A rake's hitch has a central beam that runs into the middle of a cross tube, and it needs propping sideways. Design the prop for the right side; the left has its own. 300 a year.

Datum is the cross tube's front face at mid-length. The tube is 60 mm square and reaches 188 mm to each side, where the arms that go to the tractor close its ends. The beam is 80 mm wide and 50 mm deep, and climbs forward from the tube at 21.5°. From 250 mm ahead of the tube onward, its right side is taken by a cylinder mounting. Side forces on the rake put up to 1.5 kN·m of sideways moment on the beam at the tube, either way, shared by the two props. It works outdoors, in mud.

A straight bar in line with the load does this with the least steel. I use 35 × 12 mm S235 flat bar, sawn at both ends and painted with the hitch.

It leaves the beam's side at 32° and lands about 180 mm from the centre, at the end of the cross tube, so the force passes almost straight into the arm. The foot there slants, and its lower outer corner reaches 192 mm, which is 4 mm onto the arm's front edge. That edge is flush with the tube's face, so the seam between them is ground flat under the foot before the bar goes on. Two props 360 mm apart share 1.5 kN·m as 4.2 kN each, which is 5 kN along the bar, or 12 MPa. At about 265 mm long it is far from buckling.

The foot on the beam reaches at most about 226 mm ahead of the tube and stays clear of the cylinder mounting. Its 35 mm height sits within the beam's 50 mm side, 12.5 mm above the lower edge, which leaves a ledge there for the weld. The tube end is a compound cut, because the bar follows the beam's slope while the tube's face is upright.

The part in CadQuery (millimetres):

```python
"""Right brace.

The origin is the middle of its foot on the beam's side, not the brief's datum on the cross tube.
x runs along the bar toward the tube; z points up, square to the beam's slope.
"""

from math import cos, radians, sin
import cadquery as cq

THICK = 12
BEAM_W = 80
KNEE_X = 267
SLOPE = 21.5
CROSS_X = 650
BEAM_L = (CROSS_X - KNEE_X) / cos(radians(SLOPE))
BRACE_H, BRACE_AT, BRACE_ANGLE, BRACE_Z = 35, 185, 32, 5


def brace_place(side):
    """On the rising beam's side, fanning out toward the cross tube."""
    return cq.Location((BRACE_AT, side * BEAM_W / 2, BRACE_Z), (0, 0, 1), side * BRACE_ANGLE)


def brace_ends(side):
    """The beam's side and the cross tube's front, as the brace sees them; both face the brace."""
    beam_side = cq.Plane((0, side * BEAM_W / 2, 0), (1, 0, 0), (0, side, 0))
    tube_front = cq.Plane(
        (BEAM_L, 0, 0), (0, 1, 0), (-cos(radians(SLOPE)), 0, -sin(radians(SLOPE)))
    )
    return [
        cq.Plane(brace_place(side).inverse * cq.Location(face)) for face in (beam_side, tube_front)
    ]


side = 1

bar = cq.Workplane("XY").box(2 * BEAM_L, THICK, BRACE_H)
for face in brace_ends(side):
    bar = bar.intersect(cq.Workplane(face).rect(4 * BEAM_L, 4 * BEAM_L).extrude(4 * BEAM_L))

result = bar
```
